- Needed: 600 a year, two per robot pedestal.
- Holds a free side of the pedestal's top plate at the right distance from its foot.
- Both neighbours have flat faces, 184 mm apart, set by two upright plates of that height standing alongside.
- From below, an M6 screw comes through a 6.6 mm hole and stands out 11.2 mm.
- From above, another M6 does the same and stands out 12.2 mm.
- Each screw may pull with about 10 kN. The robot's weight goes through the upright plates, not here.
- Up to 20 mm of width is free.
- Indoors, dry, under a sheet skin.

Only clamping force matters here, and the length has to agree with the plates beside it. A plain round bar, turned from 6061-T6 and faced to 184 mm, gives both ends square in simple work.

I choose 16 mm diameter. After the 0.5 mm end chamfer, a ring of 15 mm outside and 6.6 mm inside bears on the neighbour: 10,000 N / 142 mm² = 70 MPa, low for this alloy.

Both ends have the same M6 thread, 14 mm deep. That takes the longer screw's 12.2 mm with 1.8 mm to spare, and the bar can go in either way up.

The model, in build123d:

```python
"""Pillar."""

from functools import cache
from build123d import *

UP = (Align.CENTER, Align.CENTER, Align.MIN)
DOWN = (Align.CENTER, Align.CENTER, Align.MAX)
CUT = Mode.SUBTRACT
EDGE = 0.5  # chamfer of edges that a hand or cable meets
PITCH = {2: 0.4, 2.5: 0.45, 3: 0.5, 4: 0.7, 5: 0.8, 6: 1, 8: 1.25}
BASE_HEIGHT = 250  # above the bench plate
PLATE_T = 10
PLATE_GAP = 26
DECK_TOP, DECK_T = -PLATE_T - PLATE_GAP, 10
SOLE_T = 6
PLINTH_T = 14
PLINTH_TOP = SOLE_T + PLINTH_T - BASE_HEIGHT
COLUMN_L = DECK_TOP - DECK_T - PLINTH_TOP
PILLAR_D = 16
COLUMN_SCREW = 6


def from_above(spots, z):
    return [Pos(x, y, z) for x, y in spots]


def from_below(spots, z):
    return [Pos(x, y, z) * Rot(180, 0, 0) for x, y in spots]


def drill(places, d, depth):
    with Locations(*places):
        Cylinder(d / 2, depth, align=DOWN, mode=CUT)


def core_depth(m, depth):
    return depth + 2 * PITCH[m]


def tap(places, m, depth):
    """Blind thread, with the tap drill two pitches deeper."""
    drill(places, m, depth)
    drill(places, m - PITCH[m], core_depth(m, depth))


COLUMN_THREAD = 14


@cache
def make_pillar():
    with BuildPart() as bar:
        Cylinder(PILLAR_D / 2, COLUMN_L, align=UP)
        chamfer(bar.edges().filter_by(GeomType.CIRCLE), EDGE)
        tap(from_above([(0, 0)], COLUMN_L) + from_below([(0, 0)], 0), COLUMN_SCREW, COLUMN_THREAD)
    return bar.part


result = make_pillar()
```
